Fingers turn this piece through 90°, with at most 2 N·m, to work a gas valve, and it has to show the valve's state at a glance by lying along the gas line when open. Seen from above it opens counter-clockwise about the valve's stem, and its underside is 21 mm over the line's axis; from there it takes a round brass hub, 19.6 mm across up to 2.2 mm, 17.5 mm up to 7.5 mm and 14 mm up to 15 mm, and an M4 set screw that enters the hub 11 mm up, square to the handle's length. A stop lug on the valve barrel reaches 2 mm over that underside and out to 21 mm diameter, spans 0 to 25° counter-clockwise from the outlet direction and meets a notch in the brass at both ends of the swing, a 47 mm bonnet stands 52.5 mm toward the outlet, and 3,000 a year must serve indoors from -40 to 70 °C.

ABS moulded over the brass hub gives a light grip in one shot. The hub is round, so it needs a knurl for the plastic to carry the torque.

Two arms reach 22 and 24 mm from the stem, and their line shows which way the passage lies. Fingers near the tips, about 18 and 20 mm out, each push with 2,000 / 38 = 53 N at the full 2 N·m. The shorter arm points to the outlet when open and clears the bonnet by 52.5 - 23.5 - 22 = 7 mm.

The underside has a notch 2.5 mm high over 115°: 25° for the lug and 90° for the swing. Its ends are flush with those in the brass, which is far stiffer and takes most of the stop load.

The arms are cored from above to walls a little over 2 mm and a 2 mm floor, so they cool evenly. Outer walls have 1° or 2° of draft. A 4.5 mm side hole lets the set screw through.

CAD program (CadQuery, mm):

```python
"""Handle, drawn shut: z = 0 is its underside, on the stem's axis, and +X points to the outlet.

HANDLE_Z, STEM_TOP and SET_Z are heights over the gas line's axis.
"""

import math
import cadquery as cq

EDGE = 0.3  # the brass flange ends this far below the notch's roof
LUG_ANGLE = 25
STEM_TOP = 36
HANDLE_Z, HANDLE_H, HUB_D, WING_AT, WING_BLEND = 21, 19, 22.5, 12, 4
NOSE_REACH, NOSE_R, NOTCH_H, SWING = 22, 3.8, 2.5, 90
TAIL_REACH, WING_WALL = 24, 2
HUB_INSERT_D = 14
HUB_INSERT_H = STEM_TOP - HANDLE_Z
SKIRT_D = 17.5
SKIRT_L = 7.5
STOP_D = 19.6
HUB_INSERT = [(STOP_D, 0), (STOP_D, NOTCH_H - EDGE), (SKIRT_D, NOTCH_H - EDGE), (SKIRT_D, SKIRT_L), (HUB_INSERT_D, SKIRT_L),
              (HUB_INSERT_D, HUB_INSERT_H)]
SET_Z = 32
SET_HOLE = 4.5
DRAFT = 1


def half(section):
    """The half profile between a section and the Z axis."""
    points = [(0, section[0][1]), *section, (0, section[-1][1])]
    return cq.Workplane("XZ").polyline([(d / 2, z) for d, z in points]).close()


def polar(radius, angle):
    """The point at that radius and angle about Z."""
    return radius * math.cos(math.radians(angle)), radius * math.sin(math.radians(angle))


def tapers(d, height):
    """The diameter d after that height of moulding draft."""
    return d + 2 * height * math.tan(math.radians(DRAFT))


def wing_outline(z):
    """The handle in plan: flanks that run from the hub to the round nose at -Y and the tail at +Y."""
    nose, tail = NOSE_REACH - NOSE_R, TAIL_REACH - NOSE_R
    nose_lean, tail_lean = (math.degrees(math.asin((HUB_D / 2 - NOSE_R) / centre)) for centre in (nose, tail))
    nose_hub_x, nose_hub_y = polar(HUB_D / 2, nose_lean)
    tail_hub_x, tail_hub_y = polar(HUB_D / 2, tail_lean)
    nose_x, nose_y = polar(NOSE_R, nose_lean)
    tail_x, tail_y = polar(NOSE_R, tail_lean)
    return (
        cq.Workplane("XY", origin=(0, 0, z))
        .moveTo(nose_hub_x, -nose_hub_y)
        .threePointArc((HUB_D / 2, 0), (tail_hub_x, tail_hub_y))
        .lineTo(tail_x, tail + tail_y)
        .threePointArc((0, TAIL_REACH), (-tail_x, tail + tail_y))
        .lineTo(-tail_hub_x, tail_hub_y)
        .threePointArc((-HUB_D / 2, 0), (-nose_hub_x, -nose_hub_y))
        .lineTo(-nose_x, -nose - nose_y)
        .threePointArc((0, -NOSE_REACH), (nose_x, -nose - nose_y))
        .close()
    )


def notch():
    """The room in which the barrel's lug runs."""
    return (
        cq.Workplane("XY")
        .lineTo(*polar(HUB_D, -SWING))
        .threePointArc(polar(HUB_D, (LUG_ANGLE - SWING) / 2), polar(HUB_D, LUG_ANGLE))
        .close()
        .extrude(NOTCH_H)
    )


hub_d = HUB_D - 0.5
under = (
    cq.Workplane("XZ")
    .polyline([(tapers(hub_d, -WING_AT) / 2, 0), (2 * TAIL_REACH, 0), (2 * TAIL_REACH, WING_AT), (hub_d / 2, WING_AT)])
    .close()
    .revolve(360, (0, 0, 0), (0, 1, 0))
    .faces(">Z")
    .edges(cq.selectors.RadiusNthSelector(0))
    .fillet(WING_BLEND)
)
cores = (
    cq.Sketch()
    .face(wing_outline(0).offset2D(-WING_WALL - 0.4).val())
    .rect(HUB_D, HUB_INSERT_D + 2 * WING_WALL, mode="s")
    .vertices(cq.selectors.BoxSelector((-HUB_D / 2, -HUB_D / 2, -1), (HUB_D / 2, HUB_D / 2, 1)))
    .fillet(1)
)

handle = (
    wing_outline(WING_AT)
    .extrude(HANDLE_H - WING_AT, taper=2 * DRAFT)
    .faces(">Z")
    .edges()
    .fillet(1)
    .union(wing_outline(WING_AT).extrude(-WING_AT, taper=DRAFT))
    .cut(under)
    .cut(half(HUB_INSERT).revolve(360, (0, 0, 0), (0, 1, 0)))
    .cut(notch())
    .cut(
        cq.Workplane("XY", origin=(0, 0, HANDLE_H))
        .placeSketch(cores)
        .extrude(WING_AT + WING_WALL - HANDLE_H, taper=DRAFT)
    )
    .cut(cq.Workplane("YZ", origin=(0, 0, SET_Z - HANDLE_Z)).circle(SET_HOLE / 2).extrude(-HUB_D))
)

result = handle
```
